- Trips three optical sensors as a carriage travels past them.
- Datum: the carriage's side face (y 0, outward), its middle (x 0), machine bed (z 0), in mm.
- Carriage edge: z 55 to 67, with two M3 threads at x ±5, z 61. Below z 54 a fixed wall stands 1.5 behind the face.
- Sensors: slot 5 wide, centred on y 19.5, open at the top, from z 23.5 to 32.5. Their bodies and brackets reach from y 7 to 28 below that top.
- A limit sensor trips 5 before the bumper, which can give another 8.8. The signal must hold throughout.
- Home sits 60 from the near limit, and the two must never be covered together.
- Speeds to 2.35 m/s; knocks from hands during fitting.
- 500 a year.

The blade has to reach over the sensor's inner fork and come down into its slot, which makes a Z: down the carriage's side, outward, then down again. Laser-cut S355 sheet with two bends does this, zinc plated afterwards.

At 2 mm thick the blade leaves 1.5 mm on each side of the slot and stands up to a knock. Its tip ends at z 26.5, so it dips 6 mm into the slot and stays 3 mm off the bottom. The outward step lies at z 50 to 52, well above the sensors.

The length along the travel is 36 mm. After tripping, the carriage can run on 5 + 8.8 = 13.8 mm, so the limit stays covered to the very end. It is also shorter than the 60 mm to the home sensor, so only one of them is ever dark.

CAD program (build123d, mm):

```python
"""Flag."""

import math
from build123d import *

CLEAR = {3: 3.4, 4: 4.5, 5: 5.5}
WIDTH = 135
SIDE = WIDTH / 2
CARRIAGE_WIDTH = 138
FLAG_HOLES = 10
FLAG_SCREW_Z = 61
TRACK_DEPTH = 8.5
TRACK_FACE = SIDE + TRACK_DEPTH
SENSOR_Y = 12.5
FLAG, FLAG_BEND, FLAG_LENGTH, FLAG_TOP, FLAG_STEP_Z, FLAG_TIP = 2, 3, 36, 66, 50, 26.5
FLAG_REACH = TRACK_FACE + SENSOR_Y - CARRIAGE_WIDTH / 2


def row(count, pitch):
    return [(k - (count - 1) / 2) * pitch for k in range(count)]


def outline(corners, plane=Plane.XY):
    """A sketch through corners (u, v, radius)."""
    with BuildSketch(plane) as sketch:
        with BuildLine():
            Polyline(*[c[:2] for c in corners], close=True)
        make_face()
        for radius in {c[2] for c in corners} - {0}:
            spots = [c[:2] for c in corners if c[2] == radius]
            fillet([v for v in sketch.vertices() if any(math.dist((v.X, v.Y), s) < 1e-4 for s in spots)], radius)
    return sketch.sketch


inner, outer = FLAG_REACH - FLAG / 2, FLAG_REACH + FLAG / 2
with BuildPart() as flag:
    extrude(outline([(0, FLAG_TOP, 0), (0, FLAG_STEP_Z, FLAG + FLAG_BEND), (inner, FLAG_STEP_Z, FLAG_BEND), (inner, FLAG_TIP, 0), (outer, FLAG_TIP, 0),
                     (outer, FLAG_STEP_Z + FLAG, FLAG + FLAG_BEND), (FLAG, FLAG_STEP_Z + FLAG, FLAG_BEND), (FLAG, FLAG_TOP, 0)], Plane.YZ), FLAG_LENGTH / 2, both=True)
    across = flag.edges().filter_by(Axis.Y).group_by(Axis.Z)
    fillet([*across[0], *across[-1]], FLAG)
    with Locations(*[Location((x, FLAG, FLAG_SCREW_Z), (-90, 0, 0)) for x in row(2, FLAG_HOLES)]):
        Hole(CLEAR[3] / 2, FLAG)

result = flag.part
```
